- This part positions eight spring contacts under an RJ45 port and supports the circuit board behind them.
- Datum: port face and its lower edge, mm.
- Contacts: 0.45 square, 1.02 pitch, beams lying from 1.9 to 2.35 high. Tails turn up alternately 7.5 and 9.3 behind the face. They must be held behind 5.5 and flex freely ahead of it.
- Board: underside at 3.2, 1.0 thick; 9.4 wide from 6.45, 11.8 wide from 13.8 to 29.7.
- Soldered pins reach 0.6 below the board, 4.7 either side of centre, at 15.4, 19.2, 23.0 and 26.8.
- Housing: channel 11.9 wide with its floor at 1.25, entered from the rear and closed 1.3 behind the face; a wall across it from 8.5 to 9.9 has its underside at about 5.36. The channel's sides end at 13.3; its floor runs on, 11.0 wide, to 20.4.
- Port: the opening's lower edge is at 5.0. The plug slides in over this part and stops at 8.5.
- Wiring block above: two 2.0 pegs on the centre line at 22.8 and 27.6, with heads 3.7 wide and 0.8 deep formed beneath this part.
- Metal floor at 0.25, 15.3 wide inside. Wiring presses down with 50 N on each side.
- V-0; 500,000 a year.

Contacts must keep their pitch while they are soldered, so the part grips them itself. Its grooves are 0.41 wide behind 5.5, a 0.04 pinch on the contact, and 0.55 wide ahead of it, where the springs move.

It is moulded in PA6 V0. The grooves, solder wells and peg holes all open vertically, so a plain two-part mould makes it.

The deck lies at 1.25, with a rim round the board. Two feet, each 1.1 wide, carry the wiring force to the metal floor. They are 1.0 high, which leaves 0.2 under the 0.8 peg heads. Wells of 2.2 diameter reach down to 2.3, clear of the soldered pins by 0.3.

In front, two rails beside the board form the floor the plug slides on, at 4.95. Behind the plug's stop they step up by 0.35, close under the housing's wall, which keeps the front end from lifting.

The part in FreeCAD (millimetres):

```python
"""Carrier."""

import math

import FreeCAD as App
import Part
from FreeCAD import Vector

DRAFT = 0.5
PLAY = 0.05
SHEET = 0.25
PORT_W = 11.9
PORT_Z = 5
PORT_STOP = -8.5
PITCH = 1.02
CONTACT_X = [(pin - 4.5) * PITCH for pin in range(1, 9)]
FRONT_WALL = -1.3
COMB_FOOT = 5.35
CONTACT_T = 0.45
CONTACT_HELD = -5.5
SHORT_TAIL = -7.5
LONG_TAIL = -9.3
TAIL_Y = [SHORT_TAIL, LONG_TAIL] * 4
FLOOR_Z, GROOVE_Z, BOARD_Z, BOARD_T = 1.25, 1.9, 3.2, 1
BOARD_TOP = BOARD_Z + BOARD_T
BOARD_W = 11.8
BOARD_NOSE_W = 9.4
BOARD_END = -29.7
CARRIER_W, CARRIER_PLAY, FOOT_W, WELL_Z = 14, 0.1, 1.1, 2.3
PEG_Y = (-22.8, -27.6)
PEG_HOLE = 2.2
BLOCK_FRONT = -13.4
BLOCK_END = -30.8
ROW_X = 4.7
WIRE_PITCH = 3.8
WIRE_Y = [-26.8 + n * WIRE_PITCH for n in range(4)]
FORK_AT = [(x, y) for x in (-ROW_X, ROW_X) for y in WIRE_Y]
BOTH = (-1, 1)


def band(z, width, low, high, height, x=0):
    """A box that stands at height z, centred across x, from low to high."""
    return Part.makeBox(width, abs(high - low), height, Vector(x - width / 2, min(low, high), z))


def drafted_band(z, width, front, back, height):
    """A box that stands at height z, centred, from front to back, with DRAFT on its four sides."""
    inset = height * math.tan(math.radians(DRAFT))
    wedge = Part.makeWedge(
        -width / 2, z, -front, -front + inset, -width / 2 + inset,
        width / 2, z + height, -back, -back - inset, width / 2 - inset,
    )
    # the wedge narrows along y: stand it up
    return wedge.rotated(Vector(0, 0, 0), Vector(1, 0, 0), 90)


def symmetric(half):
    return [*half, *[(-x, y) for x, y in reversed(half)]]


# deck, with a rim round the board and two rails that the plug slides on; behind the plug the housing's wall holds them down
carrier = band(FLOOR_Z, CARRIER_W, BLOCK_FRONT + PLAY, BLOCK_END, BOARD_TOP - FLOOR_Z)
for front, top in ((FRONT_WALL, PORT_Z), (PORT_STOP, COMB_FOOT)):
    carrier = carrier.fuse(
        drafted_band(FLOOR_Z, PORT_W - 2 * CARRIER_PLAY, front - CARRIER_PLAY, BLOCK_FRONT, top - PLAY - FLOOR_Z)
    )
carrier = carrier.cut(band(BOARD_Z, BOARD_NOSE_W + 0.2, 0, BLOCK_FRONT, PORT_Z))
carrier = carrier.cut(band(BOARD_Z, BOARD_W + 0.2, BLOCK_FRONT + PLAY, BOARD_END - 0.1, PORT_Z))

# grooves: their rear ends pinch the contacts and set pitch, height and place for soldering; in front these flex freely
tight, free = CONTACT_T / 2 - 0.02, CONTACT_T / 2 + PLAY
profile = symmetric([(tight, GROOVE_Z), (tight, GROOVE_Z + CONTACT_T), (free, BOARD_Z)])
for x, y in zip(CONTACT_X, TAIL_Y):
    points = [Vector(x + dx, CONTACT_HELD, z) for dx, z in profile]
    groove = Part.Face(Part.makePolygon(points + points[:1]))
    carrier = carrier.cut(groove.extrude(Vector(0, y - free - CONTACT_HELD, 0)))
    carrier = carrier.cut(band(GROOVE_Z, 2 * free, 0, CONTACT_HELD, BOARD_Z - GROOVE_Z, x))

# wells for the solder joints, holes for the block's pegs
carrier = carrier.cut(band(BOARD_Z - 0.4, 8 * PITCH + 0.2, SHORT_TAIL + 0.6, LONG_TAIL - 0.6, 0.4))
for x, y in FORK_AT:
    carrier = carrier.cut(Part.makeCylinder(1.1, BOARD_Z - WELL_Z, Vector(x, y, WELL_Z)))
for y in PEG_Y:
    carrier = carrier.cut(Part.makeCylinder(PEG_HOLE / 2, BOARD_Z - FLOOR_Z, Vector(0, y, FLOOR_Z)))

# feet that stand on the metal floor
for s in BOTH:
    carrier = carrier.fuse(
        band(SHEET, FOOT_W, BLOCK_FRONT - 0.5, BLOCK_END + 0.5, FLOOR_Z - SHEET, s * (CARRIER_W - FOOT_W) / 2)
    )

result = carrier.removeSplitter()
Part.show(result)
```
